This shaft runs through the first joint of a rope-driven arm. Distances in mm from the arm's middle, alike on both sides unless noted.

Fourteen pulley bearings, 25 bore, sit at 5, 15 … 65. From 71.5 to 84 is a pulley fixed to the link, 25 bore, with a 5 × 5 × 12 key bonded in it; through the keys the shaft ties the link's two sides against twisting. The joint's bearings, 25 bore, stand from 87 to 102. Caps close both ends with their floors at 109. On the far side a sensor, from 103.4 to 107.9, turns on a 6 mm D-shaped end, its flat 2 from the axis.

Worst load, all one way: 600 N at +65, +45, +25, −15, −35 and −55, and 360 N at ±5. Slope in the joint's bearings: under 8 minutes of arc. With the caps off, the shaft must push out either way. We can't grind. One a year.

Without a grinder, the bearing seats must come finished. So the shaft is cut from hardened and ground 25 mm shafting; only its ends are turned, and the keyseat is milled.

The load bends it most in the middle: about 130 N·m. With the keyseat the section modulus is 1,390 mm³, so the stress is 94 MPa. The slope at the bearings comes to between 7 and 8 minutes, just inside the limit.

One keyseat, 5 mm wide and 3 mm deep, runs the full 202.6 mm. The keys stay bonded in their pulleys and the shaft slides past both, whichever way it is pushed. Bearing rings simply bridge the groove.

At each end a 5.97 mm stub reaches to 108.8 mm, 0.2 mm short of the cap's floor, so the caps hold the shaft endways without a ring or nut. The far stub has a flat, 6 mm long, for the sensor.

The part in CadQuery (millimetres):

```python
"""Joint shaft 1. Keyed to both driving pulleys of its link, it ties the sides against twisting, and its D-shaped end turns the potentiometer.
The keyseat runs from end to end, so that with the caps off it is pushed out of the built arm either way"""

import cadquery as cq

LEAD = 0.5  # lead-in chamfer
BOX_HALF = 98
CHEEK_T = 10
HEAD_HALF = BOX_HALF - CHEEK_T
PLATE_T = 6
STEP = 8
SIZE = {1: "Shoulder", 2: "Large", 3: "Medium", 4: "Medium", 5: "Small", 6: "Small", 7: "Small"}
SHAFT_D = {"Shoulder": 25, "Large": 25, "Medium": 20, "Small": 17}  # the rated load bends none by more than 8 minutes of arc in its bearings
SHAFT_PLAY, SHAFT_SHORT = 0.01, 0.7  # g6
KEY_W = 5
KEYSEAT_DEPTH = 3
PIVOT_PROUD = {"Shoulder": 4, "Large": 5, "Medium": 5, "Small": 4}  # the bearing is pressed that deep into its cap, up to a shoulder, and slides into the plate
CAP_DEPTH = 11
STUB_D, STUB_FLAT, STUB_FLAT_L, STUB_END = 5.97, 2, 6, CAP_DEPTH - 0.2  # the shaft's ends, which the caps' floors shut in; the far one turns the potentiometer


def inner(k):
    """From the arm's middle to the inner faces of link k."""
    return HEAD_HALF - STEP * k


def outer(k):
    """From the middle to the faces that carry the caps of joint k."""
    return BOX_HALF if k == 1 else inner(k - 1) + PLATE_T


def shaft_half(k):
    return outer(k) + PIVOT_PROUD[SIZE[k]] - SHAFT_SHORT


def chamfered_rod(diameter, half):
    return cq.Workplane("XY").cylinder(2 * half, diameter / 2).edges("%CIRCLE").chamfer(LEAD)


k = 1
end = outer(k) + STUB_END

keyseat = (
    cq.Workplane("XY")
    .box(2 * KEYSEAT_DEPTH, KEY_W, 2 * shaft_half(k))
    .translate((SHAFT_D[SIZE[k]] / 2, 0, 0))
)
flat = (
    cq.Workplane("XY")
    .box(STUB_D, STUB_D, STUB_FLAT_L, centered=(True, True, False))
    .translate((STUB_FLAT + STUB_D / 2, 0, end - STUB_FLAT_L))
)

result = (
    chamfered_rod(SHAFT_D[SIZE[k]] - SHAFT_PLAY, shaft_half(k))
    .union(chamfered_rod(STUB_D, end))
    .cut(keyseat)
    .cut(flat)
)
```
